Job: carry a start button and two key switches on top of a driverless truck, and cover the slot beneath them.

Datum is the front edge of a flat step on the hood, y running back along it. The step is 240 mm wide there, widens by 14° on each side, and ends at y 209. Its outer edges are rounded. The three switches need 22.3 mm holes, 47 mm apart, in a row at y 140. A slot 150 wide in the hood runs back from y 112 under them.

Four M5 screws pass through the piece and the 4 mm hood into threads below, at x ±92, y 68 and x ±120, y 188. They also hold the hood down, and come out whenever it is removed. Hands press and turn the switches all day, indoors. Yearly need: 200.

Flat, stiff and often unscrewed: I choose 2 mm S235 sheet, laser cut and powder coated. Steel keeps its shape under the screw heads, where the plastic hood alone would creep.

The outline repeats the step's 14° flare. It is 206 wide at y 52 and 284 at y 208, so an even band of about 30 mm of hood shows on each side and the plate stays off the rounded edges. It stops 1 mm before the end of the step. At y 112 it is already far wider than the 150 mm slot, so the slot is covered from its front.

The three switch holes are the standard 22.3 mm. The screw holes are 5.5 mm, ordinary clearance for M5, and sit near the four corners, where they press the hood down across the width of the plate. The corners are rounded, 8 mm in front and 4 behind.

CAD program (build123d, mm):

```python
"""Control plate."""

import math
from build123d import *

def tan(angle):
    return math.tan(math.radians(angle))


CLEAR = {3: 3.4, 4: 4.5, 5: 5.5, 6: 6.6, 8: 9, 10: 11}  # ISO 273 medium
BUTTON_HOLE = 22.3  # IEC 60947-5-1
CONTROL_FRONT, CONTROL_BACK, CONTROL_HALF, CONTROL_FLARE, CONTROL_T = 52, 208, 103, 14, 2  # measured along the step
CONTROL_SCREWS = [(s * x, y) for x, y in ((92, 68), (120, 188)) for s in (-1, 1)]
CONTROL_ROW = 140
CONTROL_PITCH = 47


def outline(*corners, plane=Plane.XY):
    """A polygon through (x, y) or, with a rounded corner, (x, y, radius)."""
    with BuildSketch(plane) as sketch:
        Polygon(*[c[:2] for c in corners], align=None)
        for x, y, radius in (c for c in corners if len(c) > 2):
            fillet(sketch.vertices().sort_by_distance((x, y, 0))[0], radius)
    return sketch.sketch


def mirrored(*corners):
    """The corners of a right half, and those of the left."""
    return [*corners, *[(-c[0], *c[1:]) for c in corners[::-1]]]


def control_outline(front, back):
    return mirrored((CONTROL_HALF, front, 8), (CONTROL_HALF + (back - front) * tan(CONTROL_FLARE), back, 4))


with BuildPart() as plate:
    extrude(outline(*control_outline(CONTROL_FRONT, CONTROL_BACK)), CONTROL_T)
    with Locations((0, CONTROL_ROW)), GridLocations(CONTROL_PITCH, 0, 3, 1):
        Hole(BUTTON_HOLE / 2)
    with Locations(*CONTROL_SCREWS):
        Hole(CLEAR[5] / 2)

result = plate.part
```
